At the end of a monitor arm a hoop carries the screen, and lets it tilt at least 40 degrees up and down by sliding through a split plastic sleeve, 19 mm outside and 48 mm long, which turns upright in a head 35 mm high that reaches 17 mm ahead of the sleeve's axis. Measured from the seat's face at the height of the screen's middle, the screen's 88 N act 30 mm ahead; its plate drops over a wedge from 27 mm below to 21 mm above, 46 mm wide at the foot and 24 mm at the top, with edges undercut at 45 degrees, and a catch closes under a nub 54 mm above. Friction alone holds the tilt, and 100,000 are made a year.

Friction holds the tilt most easily if the hoop turns about a point near the screen's weight. The arc's centre lies 4 mm ahead of the seat's face, so the weight acts 26 mm ahead of it and the sleeve must hold 88 N x 0.026 m = 2.3 N·m.

The arc is a round 12 mm bar on a radius of 56 mm, which stays inside the 19 mm sleeve over the head's 35 mm height in spite of its curve. Even if one side of the arc carried the whole moment at the sleeve, the stress would be 88 x 82 / 170 = 42 MPa.

A solid bar of this thickness is prone to pores in a pressure die. It is cast in a gravity die from A356 and brought to T6. The die parts in the arc's plane, so that the wedge's undercut edges and the nub come free without slides. The sliding arc's parting line is polished before powder coating.

A bowed spine, 123 mm tall, closes the arc and carries wedge and nub.

The part in FreeCAD (millimetres):

```python
"""Hoop. The origin is the arc's centre, 4 mm ahead of the seat's face; x points ahead, y up."""

import math

import FreeCAD as App
import Part
from FreeCAD import Vector

DRAFT = 1.5
HOOP_R, BAR_D = 56, 12
SPINE_X, SPINE_BOW, SPINE_T, SPINE_W, SPINE_END_W, SPINE_L = -13, 5, 5.5, 21, 16, 123
SEAT_X, SEAT_TOP, SEAT_FOOT, SEAT_TOP_W, SEAT_FOOT_W = -4, 21, -27, 23, 46

Z = Vector(0, 0, 1)
REACH = 20  # of the cutting tools, past the spine
height = SPINE_W / 2 + 1
lean = height * math.tan(math.radians(DRAFT))


def tool_section(point, out):
    """The upright section of a tool that cuts a drafted side; out points away from the part."""
    far = point + out * REACH
    corners = [point, far, far + Z * height, point - out * lean + Z * height, point]
    return Part.Face(Part.makePolygon(corners))


def side_tool(start, end):
    """The tool for a straight drafted side, with the part on the left."""
    along = (end - start).normalize()
    return tool_section(start, along.cross(Z)).extrude(along * REACH)


back, end = SPINE_X - SPINE_T, SPINE_L / 2 - SPINE_END_W / 2
x = SEAT_X + 1
outline = [
    Part.Arc(Vector(x, end, SPINE_END_W / 2), Vector(x, SPINE_L / 2, 0), Vector(x, end, -SPINE_END_W / 2)),
    Part.Arc(Vector(x, end, -SPINE_END_W / 2), Vector(x, 0, -SPINE_W / 2), Vector(x, -end, -SPINE_END_W / 2)),
    Part.Arc(Vector(x, -end, -SPINE_END_W / 2), Vector(x, -SPINE_L / 2, 0), Vector(x, -end, SPINE_END_W / 2)),
    Part.Arc(Vector(x, -end, SPINE_END_W / 2), Vector(x, 0, SPINE_W / 2), Vector(x, end, SPINE_END_W / 2)),
]
spine = Part.Face(Part.Wire([arc.toShape() for arc in outline])).extrude(
    Vector(back - SEAT_X - 3, 0, 0)
)
tip = SPINE_L / 2 + 1
# the half on z > 0
spine = spine.common(Part.makeBox(REACH, 2 * tip, height, Vector(back - 3, -tip, 0)))

# the hollow back
bow = Part.Circle(
    Vector(back - 1, tip, 0), Vector(back + SPINE_BOW, 0, 0), Vector(back - 1, -tip, 0)
)
back_tool = Part.makeCone(bow.Radius, bow.Radius + lean, height, bow.Center, Z)
back_tool.rotate(bow.Center, Z, 180)  # its seam stays clear of the spine
spine = spine.cut(back_tool)

# the nub at the top takes the catch of the screen's plate
nub = [
    Vector(SPINE_X, end, 0),
    Vector(SPINE_X + 2.5, end + 0.5, 0),
    Vector(SPINE_X + 2, end + 4, 0),
    Vector(SPINE_X - 2, tip, 0),
]
bow = Part.Circle(Vector(SPINE_X - 1, -tip, 0), Vector(SPINE_X + SPINE_BOW, 0, 0), nub[0])
bow_out = (nub[0] - bow.Center).normalize()
front_tool = tool_section(nub[0], bow_out).revolve(bow.Center, Vector(0, 0, -1), 25)

# the draft rounds the inner corner under the nub
nub_out = (nub[1] - nub[0]).normalize().cross(Z)
corner_tool = Part.makeCone(0, lean, height, nub[0], Z, math.degrees(bow_out.getAngle(nub_out)))
corner_tool.rotate(nub[0], Z, math.degrees(math.atan2(-nub_out.y, -nub_out.x)))

spine = spine.cut([front_tool, corner_tool, side_tool(nub[0], nub[1])])
spine = spine.cut(side_tool(nub[1], nub[2])).cut(side_tool(nub[2], nub[3]))

# a wedge with dovetailed edges
sections = []
for x, inset, sag in ((SEAT_X + 1, 0, 0), (SEAT_X - 2, 0, 0), (SPINE_X + 1, 6, 7)):
    points = [
        Vector(x, SEAT_FOOT - sag - 0.6, 0),
        Vector(x, SEAT_FOOT - sag, SEAT_FOOT_W / 2 - 2 - inset),
        Vector(x, SEAT_FOOT + 2 - sag, SEAT_FOOT_W / 2 - inset),
        Vector(x, SEAT_TOP - 2, SEAT_TOP_W / 2 + 0.5 - inset),
        Vector(x, SEAT_TOP, SEAT_TOP_W / 2 - 1.5 - inset),
        Vector(x, SEAT_TOP + 0.4, 0),
    ]
    sections.append(Part.makePolygon(points + points[:1]))
seat_lean = SEAT_FOOT_W * math.tan(math.radians(2))
slab = Part.Face(
    Part.makePolygon(
        [
            Vector(SPINE_X + 1, -SPINE_L, 0),
            Vector(SEAT_X, -SPINE_L, 0),
            Vector(SEAT_X - seat_lean, -SPINE_L, SEAT_FOOT_W),
            Vector(SPINE_X + 1 + seat_lean, -SPINE_L, SEAT_FOOT_W),
            Vector(SPINE_X + 1, -SPINE_L, 0),
        ]
    )
).extrude(Vector(0, 2 * SPINE_L, 0))
seat = Part.makeLoft(sections, True, True).common(slab)

# the half of the bar on z > 0, swung from +y over -x to -y
inner, outer = Vector(0, HOOP_R - BAR_D / 2, 0), Vector(0, HOOP_R + BAR_D / 2, 0)
half_disc = Part.Wire(
    [
        Part.Arc(inner, Vector(0, HOOP_R, BAR_D / 2), outer).toShape(),
        Part.LineSegment(outer, inner).toShape(),
    ]
)
half_bar = Part.Face(half_disc).revolve(Vector(0, 0, 0), Z, 180)
half_bar = half_bar.common(
    Part.makeBox(
        2 * HOOP_R, 4 * HOOP_R, 2 * BAR_D, Vector(SPINE_X - 3 - 2 * HOOP_R, -2 * HOOP_R, -BAR_D)
    )
)
bar = half_bar.fuse(half_bar.mirror(Vector(0, 0, 0), Z))

half = spine.fuse(seat)
hoop = half.fuse(half.mirror(Vector(0, 0, 0), Z)).removeSplitter().fuse(bar)

result = hoop
Part.show(result)
```
